- Holds the right side of a tilting camera in a quadcopter's nose; a mirrored plate holds the left.
- Datum: frame centre, x right, y forward, z up from the bottom plate's underside, in mm.
- Bottom plate: 2.5 thick, with slots x 9.65 to 12.75, 5.15 long, centred at y 58.4 and 72. Its front edge here is at y 80.2.
- Deck: underside at z 32.5, 2 thick, with a slot from y 46.45 to 50.55 and its front edge at y 56.5. It is screwed down last and can press on this plate.
- A standoff outside starts at x 13.6.
- Camera: 20 wide, 21 high, two M2 screws a side, 16 apart, ending 8 behind them. It tilts 0 to 30° by hand and stays put.
- No screws to the frame; fitted from above.
- 5,000 a year. The shop works in flat sheet and has no carbon or glass laminate; its own stock serves for fit frames only.

With no screws allowed, the plate is held by its outline. Two lower tabs, 5.2 mm long, press 0.05 mm tight into their slots and have small lead-ins. A shoulder at z 32.55 stands 0.05 mm high, so the deck springs down on it, and a third tab steadies the top. Square inside corners are drilled out so that the tabs seat.

The sheet is 3 mm phenolic, or carbon for flight. Where the camera swings it is relieved to 2.6 mm, which leaves 0.1 mm of play a side. Round the window and slot it is 1.2 mm.

The pivot is 7 mm above the bottom plate. Its screw head sits in a 4.2 mm seat, 1.3 mm deep, and clamps the tilt by friction. The upper head runs in a slot of 16 mm radius, which allows 38°; at that angle the camera's rear corner just clears the bottom plate. The seat is cut from the outer face, the reliefs and outline from the inner one.

The part in CadQuery (millimetres):

```python
"""Right camera plate.

Here x is the frame's z and y the frame's y. The outer face lies on z = 0, at the frame's x 12.7, and z runs inward.
"""

import math

import cadquery as cq

EDGE = 0.3  # lead-in on the lower tabs; the other edges are broken by tumbling
M2_CLEAR = 2.2
BOTTOM_T = 2.5
DECK_T = 2
STANDOFF_L = 30
DECK_Z = BOTTOM_T + STANDOFF_L
CAMERA_W, CAMERA_PLAY = 20, 0.2  # mates a 20 mm HD camera with two M2 screws a side, TILT_R apart
CHEEK_X, CHEEK_T, CHEEK_WEB = 12.7, 3, 1.2
CHEEK_LAND = CHEEK_X - (CAMERA_W + CAMERA_PLAY) / 2  # thickness where the camera is clamped and swings
TAB_Y, TAB_L, TAB_TIP = (58.4, 72), 5.2, 0.5
CHEEK_PINCH = 0.05  # the shoulder stands over the standoffs, so that the deck's nose springs down on it
CHEEK_SHOULDER = DECK_Z + CHEEK_PINCH
RELIEF_D, RELIEF_INSET = 1.2, 0.25  # drilled inside corners of the outline
NOSE_SHOULDER, NOTCH_PLAY = 80.2, 0.2
DECK_TAB = (46.5, 50.5)
DECK_NOTCH_END = 56.5
FINGER_END, FINGER_H = 41.5, 2  # the finger lies under the deck
CHEEK_FRONT = [(0, 81, 0), (7.4, 86.2, 2), (41.8, 70, 2)]
CHEEK_FIN_FOOT = 37.7
CHEEK_REAR = [(DECK_Z, FINGER_END, 0), (DECK_Z - FINGER_H, FINGER_END, 0.5), (DECK_Z - FINGER_H, 47, 1.5), (10, 57.8, 3), (BOTTOM_T, 54, 0)]
BOSS_HIGH, BOSS_Y = 12.5, 80  # the nose keeps the full thickness
HEEL_LOW, RIM_LOW, RIM_HIGH = 2.2, 6, 31
RUN_OUT = [(BOSS_HIGH, BOSS_Y, 1), (BOSS_HIGH, 90, 0), (RIM_HIGH, 90, 0)]  # both pockets open through the front edge
CAMERA_BAY = [(HEEL_LOW, 50, 0), (HEEL_LOW, 66, 3), (RIM_LOW, 72, 3), (RIM_LOW, BOSS_Y, 2.5), *RUN_OUT, (RIM_HIGH, 50, 3), (24, 44, 0)]
RECESS = [(8, BOSS_Y, 2.1), *RUN_OUT, (RIM_HIGH, 59, 3), (26.5, 53, 3), (BOSS_HIGH, 60.5, 3), (BOSS_HIGH, 71, 3)]
CAMERA_PIVOT, CAMERA_HOLE = (9.5, 68.4), 4.2  # hole and slot take the M2 heads
PIVOT_SEAT, PIVOT_NOTCH = 1.3, 4.5  # the pivot screw's head bears this deep, on a land notched for its shank, and clamps the tilt by friction
TILT_R, TILT_RANGE = 16, 38  # the upper screw's cap head runs in the slot, whose ends stop the tilt
CHEEK_WINDOW = [(12.3, 74.8, 2.5), (23, 74.2, 2), (22.4, 67, 7), (15, 64, 1.5)]
BRACE_HOLE = (7.7, 83.1)
BRACE_SLOT, BRACE_SLOT_SIZE, BRACE_SLOT_ANGLE = (37.5, 66.6), (6.4, 2.4), 73


def profile(corners, z=0):
    """The closed outline at height z, each corner (x, y, radius) rounded."""
    points = [cq.Vector(*c[:2]) for c in corners]
    outline = cq.Workplane("XY", origin=(0, 0, z))
    for k, point in enumerate(points):
        radius = corners[k][2]
        back, on = (points[k - 1] - point).normalized(), (points[(k + 1) % len(points)] - point).normalized()
        half = back.getAngle(on) / 2
        setback = radius / math.tan(half)
        start = point + back * setback
        outline = outline.lineTo(start.x, start.y) if k else outline.moveTo(start.x, start.y)
        if radius:
            middle = point + (back + on).normalized() * (radius / math.sin(half) - radius)
            end = point + on * setback
            outline = outline.threePointArc((middle.x, middle.y), (end.x, end.y))
    return outline.close()


def cheek_outline():
    """Tabs and a nose lip below; a fin, a tab and a finger at the deck."""
    tabs = [c for y in TAB_Y for c in ((BOTTOM_T, y - TAB_L / 2, 0), (0, y - TAB_L / 2, TAB_TIP), (0, y + TAB_L / 2, TAB_TIP), (BOTTOM_T, y + TAB_L / 2, 0))]
    lip, fin, top = NOSE_SHOULDER + NOTCH_PLAY, DECK_NOTCH_END + NOTCH_PLAY, DECK_Z + DECK_T
    deck = [(CHEEK_FIN_FOOT, fin, 0.5), (CHEEK_SHOULDER, fin, 0), (CHEEK_SHOULDER, DECK_TAB[1], 0),
            (top, DECK_TAB[1], TAB_TIP), (top, DECK_TAB[0], TAB_TIP), (DECK_Z, DECK_TAB[0], 0)]
    return [*tabs, (BOTTOM_T, lip, 0), (0, lip, 0), *CHEEK_FRONT, *deck, *CHEEK_REAR]


def reliefs(corners):
    """Where a drill clears each square inside corner of an outline, so that a tab seats in it."""
    points = [cq.Vector(*c[:2]) for c in corners]
    turn = sum(a.cross(b).z for a, b in zip(points, points[1:] + points[:1]))
    places = []
    for k, point in enumerate(points):
        back, on = (points[k - 1] - point).normalized(), (points[(k + 1) % len(points)] - point).normalized()
        if corners[k][2] == 0 and on.cross(back).z * turn < 0:
            centre = point + (back + on) * RELIEF_INSET
            places.append((centre.x, centre.y))
    return places


CHEEK_OUTLINE = cheek_outline()
CHEEK_RELIEFS = reliefs(CHEEK_OUTLINE)
TABS_SPAN = (TAB_Y[0] - TAB_L / 2, TAB_Y[1] + TAB_L / 2)


def tilt_slot():
    """The camera's tilt slot."""
    def at(radius, degrees):
        angle = math.radians(degrees)
        return radius * math.cos(angle), radius * math.sin(angle)

    inner, outer = TILT_R - CAMERA_HOLE / 2, TILT_R + CAMERA_HOLE / 2
    return (
        cq.Workplane("XY", origin=(*CAMERA_PIVOT, 0))
        .moveTo(*at(inner, 0))
        .threePointArc(at(inner, -TILT_RANGE / 2), at(inner, -TILT_RANGE))
        .threePointArc(
            tuple(c + d for c, d in zip(at(TILT_R, -TILT_RANGE), at(CAMERA_HOLE / 2, -TILT_RANGE - 90))),
            at(outer, -TILT_RANGE),
        )
        .threePointArc(at(outer, -TILT_RANGE / 2), at(outer, 0))
        .threePointArc((TILT_R, CAMERA_HOLE / 2), at(inner, 0))
        .close()
        .extrude(CHEEK_T)
    )


def brace_slot():
    """An empty slot for a cross brace."""
    return cq.Workplane("XY").pushPoints([BRACE_SLOT]).slot2D(*BRACE_SLOT_SIZE, BRACE_SLOT_ANGLE).extrude(CHEEK_T)


def pivot_notch():
    x, y = CAMERA_PIVOT
    return (
        cq.Workplane("XY", origin=(x + PIVOT_NOTCH / 2, y, CHEEK_WEB))
        .slot2D(PIVOT_NOTCH + M2_CLEAR, M2_CLEAR)
        .extrude(CHEEK_T)
    )


plate = (
    profile(CHEEK_OUTLINE).extrude(CHEEK_T)
    .cut(profile(CHEEK_WINDOW).extrude(CHEEK_T))
    .cut(tilt_slot())
    .cut(brace_slot())
    .cut(profile(CAMERA_BAY, CHEEK_LAND).extrude(CHEEK_T))
    .cut(profile(RECESS, CHEEK_WEB).extrude(CHEEK_T))
    .cut(pivot_notch())
    .cut(cq.Workplane("XY").pushPoints([CAMERA_PIVOT]).circle(CAMERA_HOLE / 2).extrude(PIVOT_SEAT))
)

# lead-in on both faces of the lower tabs
lead_in = (
    cq.Workplane("XZ", origin=(0, TABS_SPAN[0], 0))
    .pushPoints([(0, 0), (0, CHEEK_T)])
    .polygon(4, 2 * EDGE)
    .extrude(TABS_SPAN[0] - TABS_SPAN[1])
)
plate = plate.cut(lead_in)

plate = (
    plate
    .cut(cq.Workplane("XY").pushPoints([BRACE_HOLE]).circle(M2_CLEAR / 2).extrude(CHEEK_T))
    .cut(cq.Workplane("XY").pushPoints(CHEEK_RELIEFS).circle(RELIEF_D / 2).extrude(CHEEK_T))
)

result = plate
```
